Each tine of our scrap grab hangs between two lugs on the body. This is the left one; 210 a year, outdoors.

Take the hinge pin's axis as datum. The pin is 70 mm thick and horizontal.

- Body shell: upright cylinder of outside radius 470, its axis 650 mm inboard of the pin.
- Tank floor: top face 103 mm below the pin, reaching out to 120 mm inboard of it.
- Ring plate: underside 137 mm above the pin.
- Tine: needs the lug's inner face 110 mm from its mid-plane.
- Pin's end plate: 86 mm across, against the outer face.
- Stay within 190 mm of the mid-plane, so that the next tine's pin can be drawn.

Worst load, with the grab dropped on one tooth: 198 kN up and 56 kN inward on this lug. The pin bores of both lugs must line up.

The load acts about 200 mm out from the shell, so the lug is a short, deep bracket. I use the full 240 mm between floor and ring, in 55 mm S355 plate. At the root that gives 198 kN × 209 mm over 528,000 mm³, or 78 MPa.

Round the pin the nose has a radius of 85 mm, which leaves 50 mm of steel and a full seat for the end plate. The pin bears on the bore at about 55 MPa. The lower edge runs from the nose back to a heel that stands on the floor.

The shell curves away from a lug set off to one side, so the root face is bevelled at 17° to lie along it for welding.

Plate this thick is flame cut. The bore is drilled first and line bored through both lugs after welding, with a 1 mm lead-in at each mouth.

The model, in FreeCAD:

```python
"""Hinge lug left."""

from math import acos, asin, atan2, cos, degrees, dist, radians, sin
import FreeCAD as App
import Part
from FreeCAD import Vector

HINGE_R, HINGE_Z = 650, 123
SEAM = 0.15  # fit-up gap of a weld
FLOOR_T = 20
SHELL_R = 470
LUG_IN, LUG_T, LUG_NOSE, LUG_TOP, LUG_CORNER_R, LUG_HEEL_R = 110, 55, 85, 260, 660, 500
LUG_OUT = LUG_IN + LUG_T
LUG_BEVEL = degrees(asin((LUG_IN + LUG_T / 2) / SHELL_R))
HINGE_PIN = dict(d=70, grip=2 * LUG_OUT, head=80, flat=36, head_t=12, collar=104, plate=86, plate_t=10, screw=12, screw_l=30, spread=40, grease=133, end_play=3.5)


def polar(centre, radius, angle):
    return centre[0] + radius * cos(radians(angle)), centre[1] + radius * sin(radians(angle))


def bearing(a, b):
    return degrees(atan2(b[1] - a[1], b[0] - a[0]))


def tangent(a, ra, b, rb):
    """The direction of the radii to the line that touches two circles on the left of the way from a to b."""
    return bearing(a, b) + degrees(acos((ra - rb) / dist(a, b)))


def pin_bore(d, length):
    """With a lead-in at each mouth."""
    bore = Part.makeCylinder(d / 2, length - 2, Vector(0, 0, 1))
    lead_in = Part.makeCone(d / 2 + 1, d / 2, 1)
    lead_out = Part.makeCone(d / 2, d / 2 + 1, 1, Vector(0, 0, length - 1))
    return bore.multiFuse([lead_in, lead_out]).removeSplitter()


def nosed_outline(corners, centre, radius):
    """Corners in anticlockwise order, closed from the last round a nose to the first."""
    start = tangent(centre, radius, corners[-1], 0)
    end = tangent(corners[0], 0, centre, radius)
    middle = start + (end - start) % 360 / 2
    leave, tip, arrive = [Vector(*polar(centre, radius, angle), 0) for angle in (start, middle, end)]
    sides = Part.makePolygon([arrive] + [Vector(x, y, 0) for x, y in corners] + [leave])
    nose = Part.Arc(leave, tip, arrive).toShape()
    return Part.Face(Part.Wire(sides.Edges + [nose]))


def lug_root(offset):
    """The radius at which a lug's bevel, which lies on the shell, has this offset."""
    return (SHELL_R + SEAM / 2 - offset * sin(radians(LUG_BEVEL))) / cos(radians(LUG_BEVEL))


def lug_outline(root_r):
    top, bottom, root = LUG_TOP - HINGE_Z, FLOOR_T - HINGE_Z, root_r - HINGE_R
    return nosed_outline([(LUG_CORNER_R - HINGE_R, top), (root, top), (root, bottom), (LUG_HEEL_R - HINGE_R, bottom)], (0, 0), LUG_NOSE)


def make_hinge_lug_right():
    """About the pin, z from its outer face to the tine."""
    lug = lug_outline(lug_root(LUG_OUT) - 5).extrude(Vector(0, 0, LUG_T))

    # everything on the shell's side of the bevel
    back = lug_root(LUG_OUT) - HINGE_R - 10
    low = Vector(lug_root(LUG_OUT + 5) - HINGE_R, -200, -5)
    high = Vector(lug_root(LUG_IN - 5) - HINGE_R, -200, LUG_T + 5)
    waste = Part.Face(Part.makePolygon([low, high, Vector(back, -200, LUG_T + 5), Vector(back, -200, -5), low]))
    lug = lug.cut(waste.extrude(Vector(0, 400, 0)))

    return lug.cut(pin_bore(HINGE_PIN["d"], LUG_T))


result = make_hinge_lug_right().mirror(Vector(0, 0, 0), Vector(0, 0, 1))
Part.show(result)
```
